Behind a robot's window a small camera nods 40° up and 20° down. This part holds it between a servo and a fixed pivot. Datum: the end face of the servo's case, on the tilt axis.

- Servo: toothed output of 4.8 mm diameter, reaching 3 mm out, with an M2 thread in its end. Peak torque 0.18 N m.
- Pivot: a fixed 3 mm steel pin on the axis. Its tip is 31.2 mm out, and the block that carries it starts at 37.2 mm.
- Camera: body 20 x 20 x 13 mm, 14 g. One side has two M2 threads, 13 mm apart and 8 mm in front of its back. The tilt axis should run midway between them.
- Nothing else lies within 17 mm of the axis.
- Landings bring 511 m/s². There is no lubrication.
- Five a year.

Acetal settles two things at once. It runs dry on the steel pin, and it is soft enough for the servo's teeth to press their own grooves, so no spline has to be cut. The bore for them is 4.7 mm, 0.1 mm under the teeth, and 2.3 mm deep. An M2 screw through the same cheek holds it on.

The cradle is a milled channel 34 mm long, 20 mm wide and 16 mm high, between a 5 mm cheek at the servo and a 4 mm one at the pivot. Its corners swing at 14.5 mm, inside the 17 mm allowed. The cheeks are 25 mm apart: 20 for the camera and 5 for the servo screw's head.

The camera is screwed to the far cheek through two holes 13 mm apart, with the 3.1 mm pivot hole between them. The floor is 2.5 mm thick and supports the camera's back 8 mm behind the axis. In a landing, the camera's 14 g pulls with only 7 N.

The model, in OpenSCAD:

```openscad
// Camera cradle. x is the tilt axis; the near cheek is pressed on the servo's spline, and the far one runs on a pin.
//
// x = 0 is the near cheek's outer face, 0.7 mm out from the end face of the servo's case; the camera looks along +z.
// Names that end in _X are distances from the robot's midplane, and SPLINE_TOP counts from the servo's mounting ears.

$fn = 96;
eps = 0.01;

CLEARANCE = [[2, 2.4], [2.5, 2.9], [3, 3.4], [4, 4.5], [5, 5.5], [6, 6.6], [8, 9]];
FRAME_X = 58.5;
FRAME_T = 8;
CARRIER_X = FRAME_X + FRAME_T / 2;
CARRIER_T = 2;
GUIDE_PIN = [3, 10];
SERVO_X = CARRIER_X + CARRIER_T;
SPLINE_D = 4.8;
SPLINE_TOP = 13.8;
CRADLE_X = 76;
CRADLE_L = 34;
CRADLE_W = 20;
CRADLE_Z = [-10.5, 5.5];
CRADLE_FLOOR = 2.5;
CRADLE_CHEEKS = [5, 4];
CRADLE_SCREW_Y = 6.5;
SPLINE_BORE = SPLINE_D - 0.1;
SPLINE_DEPTH = SERVO_X + SPLINE_TOP - CRADLE_X;
PIVOT_BORE = GUIDE_PIN[0] + 0.1;

low = CRADLE_Z[0];
high = CRADLE_Z[1];

// A bore along +x, from x = 0 to depth, open at both ends.
module bore(d, depth) {
    translate([-eps, 0, 0])
        rotate([0, 90, 0])
            cylinder(d = d, h = depth + 2 * eps);
}

module cradle() {
    difference() {
        translate([0, -CRADLE_W / 2, low])
            cube([CRADLE_L, CRADLE_W, high - low]);

        // Room for the camera between the cheeks
        translate([CRADLE_CHEEKS[0], -CRADLE_W / 2 - eps, low + CRADLE_FLOOR])
            cube([CRADLE_L - CRADLE_CHEEKS[0] - CRADLE_CHEEKS[1], CRADLE_W + 2 * eps, high - low]);

        // Near cheek: the servo's spline and its screw
        bore(lookup(2, CLEARANCE), CRADLE_CHEEKS[0]);
        translate([-eps, 0, 0])
            rotate([0, 90, 0])
                cylinder(d = SPLINE_BORE, h = SPLINE_DEPTH + eps);

        // Far cheek: the pivot pin and a screw on each side of it
        translate([CRADLE_L - CRADLE_CHEEKS[1], 0, 0]) {
            bore(PIVOT_BORE, CRADLE_CHEEKS[1]);
            for (y = [-CRADLE_SCREW_Y, CRADLE_SCREW_Y])
                translate([0, y, 0])
                    bore(lookup(2, CLEARANCE), CRADLE_CHEEKS[1]);
        }
    }
}

cradle();
```
